An alternator's shaft fan draws cooling air through the stator, and a baffle between the two must stop the air that leaves the fan from circling back to its inlet. Measured inward from the end face of the alternator's barrel, a recess 637 mm across is 10 mm deep, with a 634 mm bore behind it, and the spigot of the next casting, open to 608 mm, fills that recess to a depth of 8 mm; the fan's blades, whose edges run from 330 to 472 mm diameter, end at 3 mm, and the stator winding ends at 85 mm. The 395 mm rotor is pushed in through the baffle, the fan's pressure of about 1 kPa presses it toward the winding, and 80 are required each year.

The baffle has to cover the ring-shaped space outside the fan's inlet, yet let the rotor through.

Its hole is 404 mm, which leaves 4.5 mm round the 395 mm rotor during assembly. It still covers the outer 34 mm of the blades' edges, at a distance of 5.5 mm, so little air gets back between plate and blades.

The outside is 636.4 mm, an easy fit in the 637 mm recess. There the plate rests on the narrow step down to the 634 mm bore, and the casting's spigot closes on it from the other side. The space left is 2 mm, and the plate needs no screws that could work loose beside a fan. Sheet of 2 mm would nominally fill the space, but leaves nothing for tolerance: 0.13 mm over size and with 0.06 mm of paint on each face it is 2.25 mm thick, and would hold the casting 0.25 mm off the barrel's end face, where it must seat. So the plate is of 1.5 mm sheet. With the same allowances it is at most 1.75 mm thick, which leaves 0.25 mm for errors in the depths of recess and spigot; a bead of silicone sealant between spigot and plate takes up the play.

Thin sheet will bow a few millimetres under 1 kPa, but away from the blades, toward a winding 75 mm off.

A flat ring is a plain laser job in DC01, painted against rust.

The part in build123d (millimetres):

```python
"""Air baffle. Its axis is y; the barrel's end face lies at y = -195, and inward is -y."""

import math
from build123d import *

BARREL_R = 325
BARREL_WALL = 8
BARREL_Y = (-1025, -195)
STATOR_BORE_R = 200
Y = Vector(0, 1, 0)
Z = Vector(0, 0, 1)
ADD = Mode.ADD


def facing(point, way):
    """A place whose z points along way."""
    return Location(Plane(origin=point, z_dir=way))


def route(points, radii, closed=False):
    """Straight lines through the points, each corner rounded to its radius."""
    points, corners = [Vector(p) for p in points], []
    for k, (p, r) in enumerate(zip(points, radii)):
        if not r or not closed and k in (0, len(points) - 1):
            corners.append((p, None, p))
            continue
        a, b = (points[k - 1] - p).normalized(), (points[(k + 1) % len(points)] - p).normalized()
        half = math.acos(a.dot(b)) / 2
        corners.append((p + a * (r / math.tan(half)), p + (a + b).normalized() * (r / math.sin(half) - r), p + b * (r / math.tan(half))))
    edges = []
    for k, (start, middle, end) in enumerate(corners):
        following = corners[(k + 1) % len(corners)][0]
        if middle is not None:
            edges.append(Edge.make_three_point_arc(start, middle, end))
        if (closed or k < len(corners) - 1) and (following - end).length > 1e-6:
            edges.append(Edge.make_line(end, following))
    return Wire(edges)


def outline(corners):
    """A sketch from corners (u, v) or (u, v, radius)."""
    if sum(a[0] * b[1] - b[0] * a[1] for a, b in zip(corners, [*corners[1:], corners[0]])) < 0:
        corners = corners[::-1]
    return Sketch([Face(route([c[:2] for c in corners], [c[2] if len(c) > 2 else 0 for c in corners], True))])


class Holes:
    """Like holes, sunk from the places along way: drilled, bored to a fit or a flat floor, or tapped with a pitch; lead is a chamfer at the mouth, at taper degrees to the axis."""

    def __init__(self, places, way, d, depth, bored=False, pitch=0, lead=0, taper=45):
        self.places = [Vector(p) for p in (places if isinstance(places, list) else [places])]
        self.way, self.d, self.depth, self.bored, self.pitch, self.lead = way.normalized(), d, depth, bored, pitch, lead
        self.slope = round(math.tan(math.radians(taper)), 6)


def turned(profile, at=(0, 0, 0), way=Z, mode=ADD):
    """Revolves corners (radius, height) or (radius, height, corner radius) about the axis through at."""
    revolve(facing(at, way) * (Plane.XZ * outline(profile).face()), Axis(at, way), mode=mode)


def sleeve(outer, inner, span, at=(0, 0, 0), way=Z, mode=ADD):
    turned([(inner / 2, span[0]), (outer / 2, span[0]), (outer / 2, span[1]), (inner / 2, span[1])], at, way, mode)


def plain_ring(outer, inner, span, way=Z):
    with BuildPart() as ring:
        sleeve(outer, inner, span, way=way)
    return ring.part


BARREL_BORE = 2 * (BARREL_R - BARREL_WALL)
REGISTER = Holes((0, BARREL_Y[1], 0), -Y, BARREL_BORE + 3, 10, bored=True)  # the barrel's recess, which also centres the next casting's spigot

floor = BARREL_Y[1] - REGISTER.depth

result = plain_ring(REGISTER.d - 0.6, 2 * STATOR_BORE_R + 4, (floor, floor + 1.5), Y)  # the spigot leaves 2: the rest is for tolerance, paint and sealant
```
